Design the part that holds the left edge of a camp chair's seat mesh to its 22 mm round side rail. Distances run forward along the rail from a point square below the back's pivot bolt.

- The mesh lies on top, and its free width begins 84 mm inward from the rail's axis.
- Hinge plates cover the rail's sides up to 107 mm. The rail is straight to 494.8 mm, then bends down.
- At 231.7 mm an M8 bolt crosses the rail. Its end, with the nut, reaches 22.4 mm inward from the axis.
- At 442 mm a lug, 36 mm long, hangs under the rail, with a swivelling yoke that reaches 41 mm inward.
- Estimated inward pull: 970 N from a 150 kg sitter.
- Outdoor use, 60,000 a year.

The straight, free stretch of rail decides the length: the sleeve runs from 108 mm, just past the plates, to 494 mm, where the bend begins. It is 0.5 mm polyester cloth, folded round the rail and lapped 12 mm on the mesh.

The bolt passes through both sides of the rail, so the cloth is cut away all round it for 28 mm, and to 32 mm inward. That clears the bolt's end by almost 10 mm.

The lug needs room only below. Its window is in the lower layer alone: 40 mm long at the rail, narrowing to 28 mm, and 55 mm inward to clear the yoke. The upper layer, under the sitter's thigh, stays whole there. But a loop that is cut open below has no hold on the rail, so 386 - 28 - 40 = 318 mm carries the pull: 970 / 318 = 3.05 N per mm. The cloth is die-cut, folded and sewn, and the rail is fed in afterwards.

The part in CadQuery (millimetres):

```python
"""Left seat sleeve. From the brief's datum, on the rail's axis, y runs backward and z down."""

from math import asin, atan2, cos, degrees, hypot, radians, sin, tan
import cadquery as cq


def polar(length, angle):
    return cq.Vector(length * cos(radians(angle)), length * sin(radians(angle)))


def meet(p, p_angle, q, q_angle):
    """Where two lines cross."""
    return p + polar((q - p).dot(polar(1, q_angle - 90)) / sin(radians(q_angle - p_angle)), p_angle)


RAIL_TUBE = (22, 2)
CLOTH = 0.5
UPRIGHT_X = 264
REAR_ANGLE = 64.5
FRONT_ANGLE = 119
SEAT_ANGLE = 22.5
REAR_LEG, FITTING_AT, FITTING_UP, FITTING_OUT = 680, 369, 76, 21
PLATE_DROP = 24
RAIL_YOKE = 442
APEX, FITTING_PIVOT = polar(REAR_LEG, REAR_ANGLE), polar(FITTING_AT, REAR_ANGLE)
MAIN = FITTING_PIVOT + polar(FITTING_UP, REAR_ANGLE) + polar(FITTING_OUT, REAR_ANGLE + 90)
LEG_HEAD, RAIL = APEX + polar(PLATE_DROP, FRONT_ANGLE - 90), MAIN + polar(PLATE_DROP, SEAT_ANGLE - 90)
SEAT_PIVOT = meet(LEG_HEAD, FRONT_ANGLE, RAIL, SEAT_ANGLE)
RAIL_PIVOT = (SEAT_PIVOT - RAIL).Length
MESH_X = 180
LAP = 12
SLACK = 0.05
SEAT_SPAN = (-494, -108)
YOKE_OPENING = (20, 14, 55)  # in the seat sleeve's lower layer only
SEAT_NOTCHES = [(-RAIL_PIVOT, 14, 32)]
SEAT_SLEEVE = (RAIL_TUBE[0] / 2 + SLACK, UPRIGHT_X - MESH_X)


def sleeve_slope(r, reach):
    """The angle at which the lower layer runs from the tube up to the seam."""
    return degrees(atan2(r - CLOTH, reach - LAP) + asin(r / hypot(reach - LAP, r - CLOTH)))


def sleeve_solid(size, span, k):
    """A sleeve's filled section, k outside the cloth's inner face, drawn out along y."""
    (r, reach), slope = size, sleeve_slope(*size)
    top = polar(r + k, 90 + slope)
    return (
        cq.Workplane("XZ", origin=(0, span[1], 0))
        .moveTo(0, -r - k)
        .threePointArc((r + k, 0), (top.x, top.y))
        .lineTo(LAP - reach - k * tan(radians(slope / 2)), CLOTH - r + k)
        .lineTo(-reach, CLOTH - r + k)
        .lineTo(-reach, -r - k)
        .close()
        .extrude(span[1] - span[0])
    )


def sleeve(size, span):
    """Cloth folded round a tube along y and lapped on the mesh toward -x; the sitter is on its -z side."""
    return sleeve_solid(size, span, CLOTH).cut(sleeve_solid(size, span, 0))


def opening(size, half, tip, length):
    """A window in the sleeve's lower layer, which runs on a quarter of the way round the tube."""
    r = size[0]
    middle = 0.72 * half + 0.28 * tip
    window = (
        cq.Workplane("XY", origin=(0, 0, r - CLOTH / 2))
        .moveTo(0, half)
        .threePointArc((-length / 2, middle), (-length, tip))
        .lineTo(-length, -tip)
        .threePointArc((-length / 2, -middle), (0, -half))
        .close()
        .extrude(3 * CLOTH)
    )
    quarter = cq.Workplane("XY").box(2 * r, 2 * half, 2 * r, centered=(False, True, False))
    return window.union(quarter).rotate((0, 0, 0), (0, 1, 0), -sleeve_slope(*size))


def notched(size, span, notches):
    cloth = sleeve(size, span)
    for y, half, depth in notches:
        cloth = cloth.cut(cq.Workplane("XY", origin=(0, y, 0)).box(2 * depth, 2 * half, depth))
    return cloth


def make_right_seat_sleeve():
    cloth = notched(SEAT_SLEEVE, SEAT_SPAN, SEAT_NOTCHES)
    return cloth.cut(opening(SEAT_SLEEVE, *YOKE_OPENING).translate((0, -RAIL_YOKE, 0)))


result = make_right_seat_sleeve().mirror("YZ")
```
